A paint hopper rises through the sheet deck of a robot's cabinet, and electrical gear lies below. Paint that is spilt in filling must run off over the deck and not down the gap.

The hopper is 460 × 640 mm outside, with upright walls and square corners. The deck's opening is 466 × 646 mm and centred on it. Measured from the hopper's walls, a hinged lid closes round it 23 mm in front and 38 mm at the sides. Behind the hopper a lug stands 24 mm away, and a gas strut passes 14 mm above the deck.

The deck is lowered over the hopper at assembly and lifted off again for repairs. Hopper and deck hang on different parts of the frame, so they may sit a millimetre off centre. 100 a year, washed with water.

The seal has to let the hopper through, take up a small offset and come off with the deck. A closed-cell foam frame, glued on top of the deck, does this. Closed cells keep paint and wash water from soaking through.

The opening is 457 × 637 mm, so the foam grips the hopper by 1.5 mm on every side. That covers an offset of a millimetre. The frame is 16 mm wide: it bridges the 3 mm gap and keeps 11.5 mm of glued face on the deck. It reaches 14.5 mm out from the hopper, inside the lid and short of the lug. At 6 mm thick it passes under the strut.

It is laser-cut in one piece, with 2 mm radii in the inner corners to close on the hopper's square ones.

The part in FreeCAD (millimetres):

```python
"""Deck collar."""

import FreeCAD as App
import Part
from FreeCAD import Vector

SEAL_T = 6
HOPPER_X = (620, 1080)
HOPPER_Y = 320
COLLAR_W = 16
COLLAR_GRIP = 1.5


def about(middle, size):
    return middle - size / 2, middle + size / 2


def foam(u, v, t=SEAL_T, width=0):
    """A foam strip, or with a width a frame."""
    seal = Part.makeBox(u[1] - u[0], v[1] - v[0], t, Vector(u[0], v[0], 0))
    if width:
        opening = Part.makeBox(
            u[1] - u[0] - 2 * width, v[1] - v[0] - 2 * width, t, Vector(u[0] + width, v[0] + width, 0)
        )
        corners = [e for e in opening.Edges if e.BoundBox.ZLength > t / 2]
        seal = seal.cut(opening.makeFillet(2, corners))
    return seal


def make_deck_collar():
    """Closed-cell foam that grips the hopper: what is spilt in filling runs off the deck, outside the cabinet.
    x counts from the cabinet's front, y from its middle and z from the deck's top."""
    out = COLLAR_W - COLLAR_GRIP
    return foam((HOPPER_X[0] - out, HOPPER_X[1] + out), about(0, 2 * (HOPPER_Y + out)), SEAL_T, COLLAR_W)


result = make_deck_collar()
Part.show(result)
```
